- Joins a printed nylon handle to the stem of a three-way ball valve, and stops the handle at both ends of its 180° travel.
- Datum: the stem's axis, and the handle's underside as z = 0. Directions are for the valve shut, the middle of its travel.
- Stem: 4 mm in diameter, ending at z = 7 mm. From z = 1 mm up it has a flat facing +y, 1.5 mm from the axis.
- Valve neck: 12.5 mm in diameter, with its top at z = -3.5 mm. One quarter of it, centred on +y, rises to z = -0.5 mm as the fixed stop. The neck is hollow to 10 mm diameter.
- Handle: a boss of 14 mm diameter, open from below to 7 mm depth. A 3.4 mm hole through its +y side, at z = 3.5 mm, gives access to a set screw.
- A hard hand may push with 20 N, 28 mm from the axis. At the stops this must not twist the stem.
- The handle must come off for access to the valve's packing.
- 400 a year.

At a stop the hand's torque is 20 × 28 = 560 N mm, and it should go from handle to neck without twisting the stem. So the hub carries its own stop: a quarter-ring lug on the -y side, 12.5 mm across like the neck. Two quarters leave 180° of travel, 90° each way from shut.

The lug hangs down to z = -3.2 mm, 0.3 mm clear of the neck, and overlaps the fixed stop by 2.7 mm. They meet over 1.25 x 2.7 mm at 5.6 mm radius. That is 100 N on 3.4 mm², or 30 MPa, which brass bears. The stem still takes about 90 N sideways.

Above it the hub is 11 mm round with two flats 7 mm apart. They turn the handle, so the joint doesn't rely on glue alone.

An M3 set screw in the +y side presses on the stem's flat. It has 3.4 mm of brass thread, which outlasts one in nylon when the handle comes off.

The hub is turned from C360 bar with a 4.1 mm bore; flats and lug are milled, and it is nickel-plated.

The model, in FreeCAD:

```python
"""Handle hub. Its flats take the handle's torque. At the stops its lug meets the neck's, and that torque bypasses the stem"""

import FreeCAD as App
import Part
from FreeCAD import Vector

NECK_D = 12.5
STEM_HOLE = 4.1
STOP_STEP_Z, STOP_GAP = 17, 0.3
HUB_D = 11
HUB_FLATS = 7
HANDLE_Z = 20.5
HANDLE_SOCKET = 7
HANDLE_SCREW_Z = 3.5
LUG_DROP = HANDLE_Z - STOP_STEP_Z - STOP_GAP


def three_quarters(z, side, height):
    """What is milled away to leave a quarter of the valve's neck or hub standing toward side * y, as a stop."""
    sector = Part.makeCylinder(NECK_D, height, Vector(0, 0, z), Vector(0, 0, 1), 270)
    return sector.rotated(Vector(0, 0, 0), Vector(0, 0, 1), side * 90 + 45)


def hub_plan(z, height):
    barrel = Part.makeCylinder(HUB_D / 2, height, Vector(0, 0, z))
    flats = Part.makeBox(HUB_FLATS, 2 * HUB_D, height, Vector(-HUB_FLATS / 2, -HUB_D, z))
    return barrel.common(flats)


hub = Part.makeCylinder(NECK_D / 2, LUG_DROP - STOP_GAP, Vector(0, 0, -LUG_DROP))
hub = hub.fuse(hub_plan(-STOP_GAP, STOP_GAP + HANDLE_SOCKET))
hub = hub.cut(three_quarters(-LUG_DROP, -1, LUG_DROP))
hub = hub.cut(Part.makeCylinder(STEM_HOLE / 2, LUG_DROP + HANDLE_SOCKET, Vector(0, 0, -LUG_DROP)))
hub = hub.cut(Part.makeCylinder(3 / 2, HUB_D, Vector(0, 0, HANDLE_SCREW_Z), Vector(0, 1, 0)))  # M3

result = hub.removeSplitter()
Part.show(result)
```
